- Four of these guide a carriage inside an anodised aluminium rail, two on each side. Datum: the carriage's centre plane and axis.
- Seat: a groove in the carriage's side, its floor 22 mm from the centre plane, 18.2 mm high. One M4 thread in the floor serves each pad.
- Track: a channel in the rail, 18.4 mm high, from 27 to 36.5 mm out.
- Space along the carriage: 62 mm for two pads, as far apart as possible.
- One pad carries a magnet, 6 mm across and 4 mm long, that faces the rail's wall, 8 mm along and 5 mm below the pad's centre.
- Load: up to 300 N up or down on one pad, at 15 mm/s, without grease.
- 6,000 a year.

Dry sliding on anodised aluminium at low speed suits acetal. The pad is a simple block, so I saw it from planed bar and drill it; no mould is needed.

It is 18 mm high, which leaves 0.4 mm of play in the 18.4 mm track, and 14 mm deep, so it stops 0.5 mm short of the track's wall. At 25 mm long, two pads fit in 62 mm with their centres 37 mm apart. The face that bears is 9 × 25 mm: 300 N on 225 mm² is 1.3 MPa.

One M4 screw holds it, and the groove keeps it from turning. The screw's head sits in a counterbore 5 mm deep, 1 mm below the outer face. Every pad has the magnet's pocket, 5.9 mm across for a press fit and 4.5 mm deep, so that the magnet lies 0.5 mm under the surface. All four are then one part.

The model, in build123d:

```python
"""Guide pad. x = 0 lies in the carriage's groove. The four are alike; the pocket of one takes the magnet."""

import math
from build123d import *

pad_size = (14, 25, 18)
magnet_at, magnet_size, magnet_sink = (8, -5), (6, 4), 0.5  # in the outer face, toward the rail's wall
X = Vector(1, 0, 0)
Y = Vector(0, 1, 0)


def facing(at, way, x=None):
    """A place whose z points along way."""
    return Location(Plane(at, z_dir=way, x_dir=x or (Y if abs(Vector(way).X) > 0.7 else X)))


def rounded_wire(corners, radii, closed):
    """Straight lines through the corners, each corner rounded by its radius."""
    points, marks = [Vector(p) for p in corners], []
    for k, (b, r) in enumerate(zip(points, radii)):
        if not r:
            marks.append((b, None, b))
            continue
        u, v = (points[k - 1] - b).normalized(), (points[(k + 1) % len(points)] - b).normalized()
        half = math.acos(u.dot(v)) / 2
        marks.append((b + u * (r / math.tan(half)), b + (u + v).normalized() * (r / math.sin(half) - r), b + v * (r / math.tan(half))))
    edges = []
    for k, (start, middle, end) in enumerate(marks):
        if middle is not None:
            edges.append(Edge.make_three_point_arc(start, middle, end))
        following = marks[(k + 1) % len(marks)][0]
        if (closed or k < len(marks) - 1) and (following - end).length > 1e-6:
            edges.append(Edge.make_line(end, following))
    return Wire(edges)


def outline(corners):
    """A face from (u, v) or (u, v, radius) corners."""
    face = Face(rounded_wire([c[:2] for c in corners], [c[2] if len(c) > 2 else 0 for c in corners], True))
    return face if face.normal_at().Z > 0 else -face


def turned(profile):
    with BuildPart() as piece:
        revolve(Plane.XZ * outline(profile), Axis.Z)
    return piece.part


def drill(at, way, d, depth, point=0):
    """Cuts a hole into the piece in hand, from at along way; point is the drill's tip angle."""
    tip = d / 2 / math.tan(math.radians(point / 2)) if point else 0
    add(facing(at, way) * turned([(0, 0), (d / 2, 0), (d / 2, depth), (0, depth + tip)]), mode=Mode.SUBTRACT)


with BuildPart() as pad:
    Box(*pad_size, align=(Align.MIN, Align.CENTER, Align.CENTER))
    with Locations(Plane.YZ.offset(pad_size[0])):
        CounterBoreHole(2.25, 4, 5)
    drill((pad_size[0], *magnet_at), -X, magnet_size[0] - 0.1, magnet_size[1] + magnet_sink)

result = pad.part
```
